A pilot's camera hangs under the front edge of a drone and needs a holder. Datum: the hub's flat underside, straight above the camera's axis; y points aft.

1. The camera has an M3 thread in each end, on a level axis 27.8 mm below the datum. Its end faces are 100 mm apart.
2. The body is 28 mm high and 26 mm deep about that axis. The pilot sets its tilt, about 10° down, and it must stay there.
3. The hub is drilled 3.4 mm at x = ±20 mm, y = 28 mm, with a 12 mm hole between them for the camera's lead and plug.
4. Camera with lamps: about 55 g. Expect knocks from careless handling.
5. 120 a year; wet work.

The camera is held at its two ends, and the hub offers two holes 28 mm behind it. One sheet folded into a U joins them: a top strip of 103 × 20 mm under the hub, and two cheeks that slope forward and down to the camera.

The cheeks stand 100 mm apart inside and end in discs 30 mm across, each with one 3.4 mm hole. A single screw a side lets the pilot tilt the camera, and tightening it clamps the end face against the disc.

The load is tiny, so knocks decide the material. 5052 at 1.5 mm folds without cracking at an inside radius of 1.5, and a bent cheek can be pushed straight again. Laser and brake need no tooling, which suits 120 a year.

A 12 mm hole in the strip continues the hub's, so the lead passes with its plug on.

The model, in FreeCAD:

```python
"""Camera bracket. Its origin is on the hub's underside, over the camera's screws."""

import FreeCAD as App
import Part
from FreeCAD import Vector
import math

PLATE = 1.2
HUB_LOW = 562
CAMERA_LEAD = (0, -111)
LEAD_HOLE = 12
UNDER_HUB = HUB_LOW - PLATE
CAMERA_AT = (0, -139, 533)
CAMERA_HALF = 50
BRACKET_T = 1.5
BRACKET_Y = (-121, -101)
BRACKET_SCREW_X = 20
DOWN = Vector(0, 0, -1)
SIDES = (1, -1)
CLEAR = {2.5: 2.9, 3: 3.4, 4: 4.5, 5: 5.5}


def rod(at, way, d, length):
    return Part.makeCylinder(d / 2, length, Vector(*at), way)


BRACKET_SCREWS = [(s * BRACKET_SCREW_X, CAMERA_LEAD[1]) for s in SIDES]

y0, y1 = (y - CAMERA_AT[1] for y in BRACKET_Y)
drop, bend, outer = CAMERA_AT[2] - UNDER_HUB, 2 * BRACKET_T, CAMERA_HALF + BRACKET_T


def line(a, b):
    return Part.LineSegment(Vector(a[0], y0, a[1]), Vector(b[0], y0, b[1])).toShape()


def corner(s, r):
    """A quarter bend in the bracket's profile, on side s."""
    x, z, m = outer - bend, -bend, r * math.sqrt(0.5)
    return Part.Arc(
        Vector(s * (x + r), y0, z),
        Vector(s * (x + m), y0, z + m),
        Vector(s * x, y0, z + r),
    ).toShape()


flat = outer - bend
profile = Part.Wire([
    line((-outer, -5), (-outer, -bend)),
    corner(-1, bend),
    line((-flat, 0), (flat, 0)),
    corner(1, bend),
    line((outer, -bend), (outer, -5)),
    line((outer, -5), (CAMERA_HALF, -5)),
    line((CAMERA_HALF, -5), (CAMERA_HALF, -bend)),
    corner(1, BRACKET_T),
    line((flat, -BRACKET_T), (-flat, -BRACKET_T)),
    corner(-1, BRACKET_T),
    line((-CAMERA_HALF, -bend), (-CAMERA_HALF, -5)),
    line((-CAMERA_HALF, -5), (-outer, -5)),
])
bracket = Part.Face(profile).extrude(Vector(0, y1 - y0, 0))

for s in SIDES:
    x, way = s * CAMERA_HALF, Vector(s, 0, 0)
    outline = [(y0, -5), (y1, -5), (y1, -12), (9, drop - 11.5), (0, drop), (-2, drop + 14.5)]
    wire = Part.makePolygon([Vector(x, y, z) for y, z in [*outline, outline[0]]])
    cheek = Part.Face(wire).extrude(way * BRACKET_T)
    cheek = cheek.fuse(rod((x, 0, drop), way, 30, BRACKET_T)).removeSplitter()
    cheek = cheek.cut(rod((x, 0, drop), way, CLEAR[3], BRACKET_T))
    bracket = bracket.fuse(cheek).removeSplitter()

for (x, y), d in [(CAMERA_LEAD, LEAD_HOLE), *((p, CLEAR[3]) for p in BRACKET_SCREWS)]:
    bracket = bracket.cut(rod((x, y - CAMERA_AT[1], 0), DOWN, d, BRACKET_T))

result = bracket.removeSplitter()
Part.show(result)
```
